A steel piston rod, 15.96 mm in diameter and ground, leaves an air cylinder through its floor. Your part guides it, seals it and stops the piston.

Measure from the cylinder's floor, up positive. The aluminium housing has a 24 H7 hole there, 6.5 mm deep, with a 0.5 mm chamfer at its mouth; below -6.5 mm a moving crosshead needs the room. Above the floor the piston has a hollow 29 mm in diameter, whose flat face must come to rest at +6 mm, pushed by up to 1,570 N.

The rod travels 15 mm in 0.1 s, greased. When one gripper finger touches first, it leans on the lower part of the guide with an estimated 4.8 kN. Air on the cylinder side reaches 8 bar and must not escape along the rod or round your part. The rod seal is an X-ring, 15.6 x 1.78 mm. We build 1,000 grippers a year.

Phosphor bronze suits a slow, greased steel rod with high side load, and it turns cleanly from bar with its bore and seal groove in one chucking.

The shank is up to 24.07 mm in a 24 mm hole. The press fit holds the bush and also seals round it, which saves an O-ring. Pressing closes the bore by about 0.03 mm, so it is turned to 16.03 and leaves the rod 0.04 mm of play.

A flange, 28 mm across and 6 mm thick, seats on the cylinder's floor and stops the piston. At 1,570 N on about 370 mm² its top sees 4 MPa. Its seat, outside the hole's chamfer, has only 125 mm² and sees 13 MPa, which is little for bronze and aluminium.

The seal groove lies in the flange, where 4.5 mm of wall remains; in the shank it would be 2.5 mm. Its 19.1 mm diameter squeezes the ring 12%. The long land below it measures 6.95 mm: 4,800 / (16 x 6.95) = 43 MPa.

CAD program (CadQuery, mm):

```python
"""Rod bush; z counts up from its lower end, 6.5 below the cylinder's floor."""

import cadquery as cq

EDGE = 0.3  # broken edges and the mouths of holes
POCKET_Z = 25.5  # lower end of the hole; like FLOOR_Z a height in the housing, and only their difference counts here
FLOOR_Z = 32
ROD_D = 16
BUSH_D, BUSH_FLANGE_D, BUSH_L = 24, 28, 12.5
BUSH_PRESS = 0.07
BUSH_CLOSING = 0.03
BUSH_BORE = ROD_D + BUSH_CLOSING
BUSH_SHANK_L = FLOOR_Z - POCKET_Z
ROD_GROOVE_D, ROD_GROOVE_W, ROD_SEAL_Z = 19.1, 2.1, 8.3  # squeezes its ring 12%

groove = (
    cq.Workplane("XY", origin=(0, 0, ROD_SEAL_Z - ROD_GROOVE_W / 2))
    .circle(ROD_GROOVE_D / 2)
    .extrude(ROD_GROOVE_W)
)

bush = (
    cq.Workplane("XY")
    .circle((BUSH_D + BUSH_PRESS) / 2)
    .extrude(BUSH_SHANK_L)
    .faces(">Z")
    .workplane()
    .circle(BUSH_FLANGE_D / 2)
    .extrude(BUSH_L - BUSH_SHANK_L)
    .faces(">Z")
    .workplane()
    .hole(BUSH_BORE)
    .faces("<Z or >Z")
    .edges()
    .chamfer(EDGE)
    .cut(groove)
)

result = bush
```
